A small gearbox turns the mouse of a cat toy, and this plate positions everything in it. Zero is the output axis at the motor's mounting face, z up: the motor hangs below at (-0.27, -16.65), with a pilot 6.2 mm across and 1.4 mm high and two M2 screws 8 mm from its shaft at 150° and 330°; three gears on fixed 1.5 mm axles run at (7.39, -10.22), (12.39, -1.56) and (7.96, 7.96), their undersides at z 3.0, 5.4 and 7.8. On the axis stands a fixed 5 mm steel post with a 7.4 mm head below the plate, tilted by up to 0.9 N m. Pillars of 4.6 mm carry the plate at radius 30, at 0°, 120° and 240°, and a cover of 24.5 mm inner radius is screwed on midway between them, all with 2.2 mm screws. Output torque peaks at 80 mN m; 50,000 are made yearly.

All gear centres lie in this one piece, so one mould sets every mesh. Acetal suits it, as the gears rub on it and steel pins are pressed in.

The plate is 2 mm thick. Each gear stands on its own 3.4 mm boss, 0.05 mm below the gear's nominal underside, so only a small ring rubs. The axles are pressed into bores 0.05 mm under their size.

The centre post needs the longest grip against tilting: its boss rises to 7.3 mm above the motor face, and the post goes in from below until its head stops it. An upward pull then meets the head and not just the press fit.

A 6.4 mm hole centres the motor's pilot. A low lip inside the cover's edge centres the cover, and is broken where a motor screw head comes close. Six ears at radius 30 alternate: three with collars that drop over the pillars, three with screw bosses hanging 5.7 mm below the plate, where the gears need no room.

The model, in CadQuery:

```python
"""Gearbox floor. Built with the motor's face on z = 0."""

import math
import cadquery as cq


def tan(degrees):
    return math.tan(math.radians(degrees))


def polar(radius, degrees):
    angle = math.radians(degrees)
    return cq.Vector(radius * math.cos(angle), radius * math.sin(angle), 0)


WALL = 2
THIN_WALL = 1.5
RIB = 1.2
DRAFT = 0.6  # posts, bosses and tall ribs
RUN = 0.2  # play of a moulded running fit, on the diameter
PRESS = 0.05  # interference of a plain steel pin in acetal, on the diameter
LEAD_IN = 0.3
ROOT_R = 0.6  # inside corners
SMALL_SCREW = dict(d=2.2, length=6.5, pilot=1.7, clear=2.5, head=4.2, high=1.8)
BOSS_D = 4.6
PILOT_DEPTH = 6.5
MOTOR_BOSS = (6.2, 1.4)
MOTOR_SCREW_D = 2
MOTOR_SCREW_R = 8
MOTOR_SCREW_ANGLE = 150
MODULE = 0.5
PINION_TEETH = 10
WHEEL_TEETH = (30, 30, 32, 35)  # from the motor to the output: 100.8 to 1
WHEEL_Z = (20, 22.4, 24.8, 29.6)
MESH_HEADINGS = (-140, -120, -65, 45)  # from each wheel to the pinion that drives it
AXLE_D = 1.5
AXLE_Z = (17.9, 18.5, 21)
AXLE_BOSS_D = 3.4
GEARBOX_Z = 17
GEARBOX_FLOOR = GEARBOX_Z + WALL
GEARBOX_R = 24.5
GEARBOX_LIP = (1, 1.2)
EAR_AT, EAR_D = 30, 7.4
MOUNT_ANGLE, CLOSE_ANGLE = 0, 60
SPINDLE_SEAT_D = 5
SPINDLE_BOSS_D, SPINDLE_BOSS_Z = 7.8, WHEEL_Z[2] - 0.5


def gear_centres():
    """Motor, the three axles and the centre post."""
    centres = [cq.Vector(0, 0, 0)]
    for teeth, heading in zip(WHEEL_TEETH[::-1], MESH_HEADINGS[::-1]):
        centres = [centres[0] + polar(MODULE * (teeth + PINION_TEETH) / 2, heading)] + centres
    return centres


CENTRES = gear_centres()
MOTOR_AT = CENTRES[0]
MOTOR_SCREWS = [polar(side * MOTOR_SCREW_R, MOTOR_SCREW_ANGLE) for side in (1, -1)]
MOUNTS = [polar(EAR_AT, MOUNT_ANGLE + 120 * k) for k in range(3)]
CLOSERS = [polar(EAR_AT, CLOSE_ANGLE + 120 * k) for k in range(3)]


def turned(*profile):
    """A solid of revolution about z, from points (radius, z)."""
    return cq.Workplane("XZ").polyline(profile).close().revolve(360, (0, 0), (0, 1))


def boss(d, root, tip, draft=DRAFT):
    """A round boss or core pin, d across at its tip and wider by the draft toward its root."""
    wide = d / 2 + abs(tip - root) * tan(draft)
    return turned((0, root), (wide, root), (d / 2, tip), (0, tip))


def roots(part, z, spots, reach):
    """The edges at height z where the bosses on those spots meet their wall."""
    centres = [spot + cq.Vector(0, 0, z) for spot in spots]
    return [
        e
        for e in part.edges("%CIRCLE").vals()
        if reach / 2 < e.radius() < reach and any((e.Center() - c).Length < 0.01 for c in centres)
    ]


def bore(d, mouth, end, lead=LEAD_IN):
    """A pin hole with a lead-in at its mouth."""
    return turned((0, mouth), (d / 2 + lead, mouth), (d / 2, mouth + math.copysign(lead, end - mouth)), (d / 2, end), (0, end))


def pilot(screw, mouth, end):
    """A drafted, blind pilot hole for a thread-forming screw, with a lead-in."""
    r, back = screw["pilot"] / 2 + screw["d"] * tan(DRAFT), math.copysign(LEAD_IN, end - mouth)
    return turned((0, mouth), (r + LEAD_IN, mouth), (r, mouth + back), (r - abs(end - mouth) * tan(DRAFT), end), (0, end))


def ring(radius, width, root, tip, draft=DRAFT):
    """A round rib, of that width at its tip."""
    foot = width / 2 + abs(tip - root) * tan(draft)
    return turned((radius - foot, root), (radius + foot, root), (radius + width / 2, tip), (radius - width / 2, tip))


top = GEARBOX_FLOOR - GEARBOX_Z
# A disc with a rounded ear out to each of the screws
floor = (
    cq.Workplane("XY")
    .circle(GEARBOX_R + THIN_WALL)
    .extrude(top)
    .polarArray(0.8 * EAR_AT, MOUNT_ANGLE, 360, 6)
    .slot2D(0.4 * EAR_AT + EAR_D, EAR_D)
    .extrude(top)
)

# A lip centres the cover; it is broken where a motor screw comes close
lip = ring(GEARBOX_R - RUN / 2 - GEARBOX_LIP[0] / 2 - 0.1, GEARBOX_LIP[0], top, top + GEARBOX_LIP[1], draft=5)
gap = cq.Workplane("XY").cylinder(10, 4).translate(MOTOR_AT + max(MOTOR_SCREWS, key=MOTOR_AT.dot))
floor = floor.union(lip.cut(gap))

# Each gear stands on a boss, into which its axle is pressed
for centre, wheel, axle in zip(CENTRES[1:], WHEEL_Z, AXLE_Z):
    seat = wheel - GEARBOX_Z - 0.05
    floor = floor.union(boss(AXLE_BOSS_D, top, seat).translate(centre))
    floor = floor.cut(bore(AXLE_D - PRESS, seat, axle - GEARBOX_Z, lead=0.15).translate(centre))

# The centre post is pressed in from below, up to its head
floor = floor.union(boss(SPINDLE_BOSS_D, top, SPINDLE_BOSS_Z - GEARBOX_Z))
floor = floor.cut(bore(SPINDLE_SEAT_D - PRESS, 0, SPINDLE_BOSS_Z - GEARBOX_Z))
floor = floor.newObject(
    roots(floor, top, CENTRES[1:4], AXLE_BOSS_D) + roots(floor, top, CENTRES[4:], SPINDLE_BOSS_D)
).fillet(ROOT_R)

# Motor seat
floor = floor.cut(bore(MOTOR_BOSS[0] + RUN, 0, top).translate(MOTOR_AT))
for screw in MOTOR_SCREWS:
    floor = floor.cut(bore(MOTOR_SCREW_D + 0.3, top, 0, lead=0.1).translate(MOTOR_AT + screw))

# Bosses for the cover's screws, collars for the base's pillars
for spot in CLOSERS:
    floor = floor.union(boss(BOSS_D, 0, top - PILOT_DEPTH - RIB).translate(spot))
    floor = floor.cut(pilot(SMALL_SCREW, top, top - PILOT_DEPTH).translate(spot))
for spot in MOUNTS:
    floor = floor.union(boss(BOSS_D + RUN + 2, 0, -1.5).translate(spot))
    floor = floor.cut(bore(BOSS_D + RUN, -1.5, 0, lead=0.2).translate(spot))
    floor = floor.cut(bore(SMALL_SCREW["clear"], top, 0, lead=0.1).translate(spot))

result = floor
```
